Two contact blades in a 40.5 kV gas switch are squeezed together by springs on an 8 mm cross pin, and each end of the pin needs a piece that holds its spring at a set length. The pin's shoulder lies 18 mm outside the blade's back, and an M6 thread ends 8 mm beyond the shoulder; the spring is 14 mm across, of 2 mm wire, and pushes with 122 N when it fills those 18 mm, while the blade can move 1.2 mm further away. The piece is live, stands in dry SF6 under a 185 kV impulse, and swings with the pin, whose axis passes 11 mm above a flat on the insulating shaft; 7,200 are needed a year.

A plain nut and washer would hold the spring, but leave 2 mm wire and a thread end bare in a strong field. This one is a closed cap with a skirt.

The skirt is 16 mm long with a 15 mm bore, so it covers the 14 mm spring and stops 2 mm short of the blade. Its rim has a 1.5 mm radius and the closed end a 6 mm one, which eases the field there.

The floor inside the skirt seats on the pin's shoulder. That sets the spring to 18 mm without measuring. The M6 thread is 9.5 mm deep, against 8 mm on the pin, so the pin can't bottom first. Nothing in the nut's form stops it from working loose as the switch swings and stops, and a loose one would slacken the blades and could drop metal among live parts. So it's fitted with medium-strength thread-locking compound on the M6 thread. Nut and pin must be free of oil and grease there, or the compound won't hold.

At 19 mm outside, the cap clears the shaft's flat by 1.5 mm. Two flats, 17 mm apart on the outer 12 mm, take a spanner.

At 7,200 a year it suits bar turning, and brass C360 cuts fast and cleanly.

CAD program (CadQuery, mm):

```python
"""Cap nut. A rounded nut that seats on the pin's shoulder, so that the springs' length is set. Its skirt shields the spring's wire from the field."""

from math import radians, tan
import cadquery as cq

PIN_THREAD = 6
PIN_THREAD_L = 8
CAP_D, CAP_L, CAP_CROWN = 19, 16, 6
CAP_FLATS, CAP_FLATS_L = 17, 12
SKIRT_L, SKIRT_BORE, SKIRT_EDGE = 16, 15, 1.5  # of the cap nut, over its spring
CAP_THREAD = (PIN_THREAD, PIN_THREAD_L + 1.5)  # fitted with thread-locking compound, free of grease
PITCH = {4: 0.7, 6: 1, 8: 1.25, 10: 1.5}
TAP_DRILL = {4: 3.3, 6: 5, 8: 6.8, 10: 8.5}
DRILL_POINT = 118  # degrees
TAP_RUNOUT = 3  # pitches drilled beyond a blind thread
MOUTH = 0.3  # chamfer of a hole


def drill_tip(d):
    return d / 2 / tan(radians(DRILL_POINT / 2))


def tapped(size, depth):
    """A blind tapped hole from z = 0 upward, with its chamfer and core hole."""
    core = TAP_DRILL[size]
    core_depth = depth + TAP_RUNOUT * PITCH[size]
    return (
        cq.Workplane("XZ")
        .polyline([
            (0, 0),
            (size / 2 + MOUTH, 0),
            (size / 2, MOUTH),
            (size / 2, depth),
            (core / 2, depth),
            (core / 2, core_depth),
            (0, core_depth + drill_tip(core)),
        ])
        .close()
        .revolve(360, (0, 0, 0), (0, 1, 0))
    )


def two_flats(across, start, length):
    """What a mill takes off for two flats that face x."""
    return (
        cq.Workplane("XY", origin=(0, 0, start))
        .pushPoints([(across, 0), (-across, 0)])
        .rect(across, 3 * across)
        .extrude(length)
    )


result = (
    cq.Workplane("XZ")
    .moveTo(0, 0)
    .lineTo(SKIRT_BORE / 2, 0)
    .lineTo(SKIRT_BORE / 2, -SKIRT_L)
    .lineTo(CAP_D / 2 - SKIRT_EDGE, -SKIRT_L)
    .tangentArcPoint((CAP_D / 2, -SKIRT_L + SKIRT_EDGE), relative=False)
    .lineTo(CAP_D / 2, CAP_L - CAP_CROWN)
    .tangentArcPoint((CAP_D / 2 - CAP_CROWN, CAP_L), relative=False)
    .lineTo(0, CAP_L)
    .close()
    .revolve(360, (0, 0, 0), (0, 1, 0))
    .cut(two_flats(CAP_FLATS, CAP_L - CAP_FLATS_L, CAP_FLATS_L))
    .cut(tapped(*CAP_THREAD))
)
```
